- Closes the electronics box of a dog's wheelchair; it comes off for the fuse and the battery.
- Datum: x forward from the hip axis, y from the middle, z up from the box rim.
- The box runs from x = -19 to 32, between two side plates whose inner faces are at y = ±99. At x = 17 a key of the box stands 0.6 mm inside each plate, as high as the lid's top.
- The box's cavity reaches back to x = -17.4 and out to y = ±93; its rear corners are rounded to 3 mm.
- Beyond y = ±74.3 the box runs on forward as two wings, their decks level with the rim.
- Along its front wall, for y = ±74.3, the box has a ledge 2 mm proud. It is 1 mm deep at its edge, then slopes back under at 45°.
- M3 threads in the rim at x = -14.5, y = -63, 23 and 70.
- A foam pad stuck under the lid is squeezed by 1 mm on the battery.
- The dog lies in front: hair and splashes must not find the front seam.
- 20 a year.

The front seam needs a cover and the front edge needs holding, so one feature does both. A 6 mm skirt hangs over the seam and hooks under the ledge with 0.3 mm of play. The lid is set down a little forward and slid back, and then only the rear edge needs screws: three 3.4 mm holes.

At twenty a year it is printed in PETG, solid, lying on its top face. The skirt then grows upwards, and its hook, sloped at 45° like the ledge, needs no support. The skirt is 1.6 mm thick beside the ledge and 3.6 mm below it. It stops at y = ±73.8, 0.5 mm short of each wing. Over the wings the seam has no skirt, only the plate's lap of 5.5 mm on the deck.

The plate is 2 mm thick and 196 mm wide, which leaves 1 mm to each side plate and 0.4 mm to each key. The top edge has a 0.4 mm chamfer. The rear corners are rounded to 8 mm and the front ones to 3 mm. At 15 mm the rear corners would fall short of the cavity's: each would leave a slit 4 mm long and up to 0.5 mm wide, open into the box from above. At 8 mm the lid laps the rim by 1.6 mm there too.

CAD program (build123d, mm):

```python
"""Lid. Its underside is z = 0. The skirt covers the seam that faces the dog, and hooks under the box's dovetail as the lid is slid back."""

from build123d import *

PLATE_T = 5
PLATE_OUT = 104  # outer face from the dog's middle
PLATE_IN = PLATE_OUT - PLATE_T
PLATE_REAR = -19
SERVO_DOWN = 26.7
BOX_FRONT = 32
WALL = 1.6
LID_T = 2
LID_CORNER = 8  # at the rear, small enough to cover the corners of the box's cavity
HOOK, SKIRT, LID_PLAY = 2, 6, 0.3  # dovetail along the front wall, and the lid's skirt that takes it
LID_SCREWS = [(PLATE_REAR + 4.5, y) for y in (-63, 23, 70)]  # the left one, by the battery
BAY_SPARE = 1.4
WING_IN = PLATE_OUT - SERVO_DOWN - BAY_SPARE - WALL

inner = BOX_FRONT + LID_PLAY
front = inner + HOOK + WALL
with BuildPart() as lid:
    with BuildSketch() as outline:
        with Locations(((PLATE_REAR + front) / 2, 0)):
            Rectangle(front - PLATE_REAR, 2 * (PLATE_IN - 1))
        fillet(outline.vertices().group_by(Axis.X)[0], LID_CORNER)
        fillet(outline.vertices().group_by(Axis.X)[-1], 3)
        with Locations(*LID_SCREWS):
            Circle(3.4 / 2, mode=Mode.SUBTRACT)
    extrude(amount=LID_T)
    chamfer(lid.faces().sort_by(Axis.Z)[-1].outer_wire().edges(), 0.4)
    with BuildSketch(Plane.XZ):
        Polygon((inner + HOOK, 0), (inner + HOOK, -1), (inner, -HOOK - 1), (inner, -SKIRT), (front, -SKIRT), (front, 0), align=None)
    extrude(amount=WING_IN - 0.5, both=True)

result = lid.part
```
